At each end of a ram's two guideways, a plate holds the taper gibs (1:100) where they are set and carries a rubber wiper. Sizes are for the right way: x from the ram's middle, y from the columns' front face. The moving way fills x 170 to 280, y -295 to -235. In front of it the ram's body, which moves too, reaches out to x 210; behind it, at the upper ends, a fixed pedestal begins at y -205. M8 threads for the plate are at (235, -335), (335, -335), (335, -275) and (335, -220). The gibs' ends lie 15 mm inside, with M8 threads at (250, -308) and (293, -265); there is room to push on them 18 mm beside these, at (268, -308) and (293, -283). An 8 mm oil inlet is at (250, -218). The wiper's M5 screws are at (225, -311), (296, -311), (296, -219) and (190, -219). The left way is a mirror image, but has only the first of the two gibs. Yearly need: 120.

A gib must be moved finely and then stay put, so each gets two screws: an M10 set screw in the plate pushes it in, and an M8 screw through the plate pulls it back against that. One turn of the M10 is 1.5 mm, which changes the play by 0.015 mm.

The plate is 12 mm steel, thick enough for 12 mm of M10 thread. The force along a gib is small, since a 1:100 taper holds itself by friction.

Its outline is a hook round three faces of the way, 2 mm clear of them. The laser cuts the outline, and the holes are drilled and tapped in a jig: seven of 9 mm for M8 screws and the oil, two M10 and four M5. All go right through, so the plate also fits the left way when it is turned over. It is blackened.

The part in FreeCAD (millimetres):

```python
"""Gib plate. A set screw pushes each gib in"""

import FreeCAD as App
import Part
from FreeCAD import Vector

CHEEK_X = (282, 352)
WAY_X = (170, 280)
WAY_Y = (-295, -235)
LINER = 2
KEEPER_X = (214, 364)
KEEPER_THICK = 50
GIB_X = 250
GIB_SCREW_UP, GIB_PUSH_ASIDE = 11, 18
GIB_PLATE = 12
COLLAR_BACK = -207
OIL_BORE_X = 250
OIL_BORE_IN = 15
M8_CLEARANCE = 9


def through(points, thick, d):
    """Plain or tapped holes through a plate that lies on z = 0."""
    return [Part.makeCylinder(d / 2, thick + 2, Vector(x, y, -1)) for x, y in points]


WAY_SEAT, KEEPER_SEAT = WAY_Y[1] + LINER, WAY_Y[0] - LINER
ON_KEEPER, ON_SADDLE = [(235, -335), (335, -335)], [(335, -275), (335, -220)]
PULL_AT = [(GIB_X, KEEPER_SEAT - GIB_SCREW_UP), (CHEEK_X[0] + GIB_SCREW_UP, sum(WAY_Y) / 2)]
PUSH_AT = [(PULL_AT[0][0] + GIB_PUSH_ASIDE, PULL_AT[0][1]), (PULL_AT[1][0], PULL_AT[1][1] - GIB_PUSH_ASIDE)]
WIPER_AT = [(225, -311), (296, -311), (296, -219), (190, -219)]
OIL_AT = [(OIL_BORE_X, WAY_SEAT + OIL_BORE_IN)]
gap = LINER
front = KEEPER_SEAT - KEEPER_THICK
side = CHEEK_X[1] - 7
thick = GIB_PLATE
# Tapped holes have the thread's diameter
holes = (through(ON_KEEPER + ON_SADDLE + PULL_AT + OIL_AT, thick, M8_CLEARANCE)
         + through(PUSH_AT, thick, 10) + through(WIPER_AT, thick, 5))

x, y0, y1 = WAY_X[1] + gap, WAY_Y[0] - gap, WAY_Y[1] + gap
outline = [(KEEPER_X[0], y0), (KEEPER_X[0], front), (side, front), (side, COLLAR_BACK),
           (WAY_X[0] + 2, COLLAR_BACK), (WAY_X[0] + 2, y1), (x, y1), (x, y0)]
profile = Part.makePolygon([Vector(px, py, 0) for px, py in outline + outline[:1]])
collar = Part.Face(profile).extrude(Vector(0, 0, thick)).cut(holes)

result = collar
Part.show(result)
```
